At the tip of a jib, a 5 mm wire rope comes in nearly level, up to 3 degrees aside, and has to turn down and hang plumb 87 mm ahead of a fixed 20 mm axle. The wheel that turns it runs on two ball bearings, 20 × 47 × 14, with a 3 mm shim between their inner rings, in a housing 150 mm wide inside; a guard tube that keeps a slack rope in the groove has its surface 94.5 mm from the axle's middle. The rope carries 2 kN at 0.4 m/s, and 6.2 kN in a snag, from 5 to 40 °C in dusty and sometimes damp workshops. One goes into each of 150 jibs a year.

The plumb line fixes the rope's circle at 174 mm, or 35 rope diameters, which is kind to the rope. The rim is 185 mm across, so it passes 2 mm from the guard tube and a 5 mm rope can't slip between.

Cast PA6 is light and doesn't wear the wires. The rope presses on the groove with 2 × 1,960 / (174 × 5) = 4.5 MPa, and 14 MPa in a snag. The groove has a 2.7 mm radius, just over the rope's own, and flanks at 20 degrees that open to 9.6 mm, so a rope 3 degrees aside is led in gently.

The rim is 16 mm wide, and the hub 31 mm, the width of both bearings and the shim. A rib in the bore parts the outer rings.

Nylon grows when warm and damp, so it is turned from stock that has already taken up its moisture, and the seats are 0.2 mm under the bearings' size. Groove and one seat are cut in the same chucking, to run true.

The part in build123d (millimetres):

```python
"""Tip sheave."""

from math import radians, sin, tan
from build123d import *

PLASTIC_PRESS = 0.2
WHEEL_BEARING = (20, 47, 14)
SHIM_T = 3
RIB_D = 41
PAIR_W = 2 * WHEEL_BEARING[2] + SHIM_T
SHEAVE_D, SHEAVE_HUB_D, GROOVE_R = 185, 72, 2.7
TIP_GROOVE = (174, 16, 20)  # the rope's pitch circle, the rim's width and the flank's angle
ROPE_D = 5


def section(corners):
    """Half of a round piece, as (radius, z); a third number chamfers that corner, or rounds it if negative."""
    with BuildSketch(Plane.XZ) as sketch:
        with BuildLine():
            Polyline([c[:2] for c in corners], close=True)
        make_face()
        for r, z, size in (c for c in corners if len(c) > 2):
            corner = sketch.vertices().sort_by_distance((r, z, 0))[0]
            chamfer(corner, size) if size > 0 else fillet(corner, -size)
    return sketch.sketch


def bearing_seats(half, press):
    """The bore of a roller or sheave, from the top down: two seats, and a rib between them."""
    seat, rib = (WHEEL_BEARING[1] - press) / 2, SHIM_T / 2
    return [(seat, half, 0.5), (seat, rib), (RIB_D / 2, rib), (RIB_D / 2, -rib), (seat, -rib), (seat, -half, 0.5)]


half, rim, top, pitch = PAIR_W / 2, TIP_GROOVE[1] / 2, SHEAVE_D / 2, TIP_GROOVE[0] / 2
flank = radians(TIP_GROOVE[2])
centre = pitch - ROPE_D / 2 + GROOVE_R
vee = centre - GROOVE_R / sin(flank)
mouth = (top - vee) * tan(flank)
side = [(SHEAVE_HUB_D / 2, half, 1), (SHEAVE_HUB_D / 2 + half - rim, rim), (top, rim, 1), (top, mouth)]
with BuildPart() as p:
    revolve(section([*[(r, -z, *c) for r, z, *c in side], (vee, 0, -GROOVE_R), *side[::-1], *bearing_seats(half, PLASTIC_PRESS)]), Axis.Z)

result = p.part
```
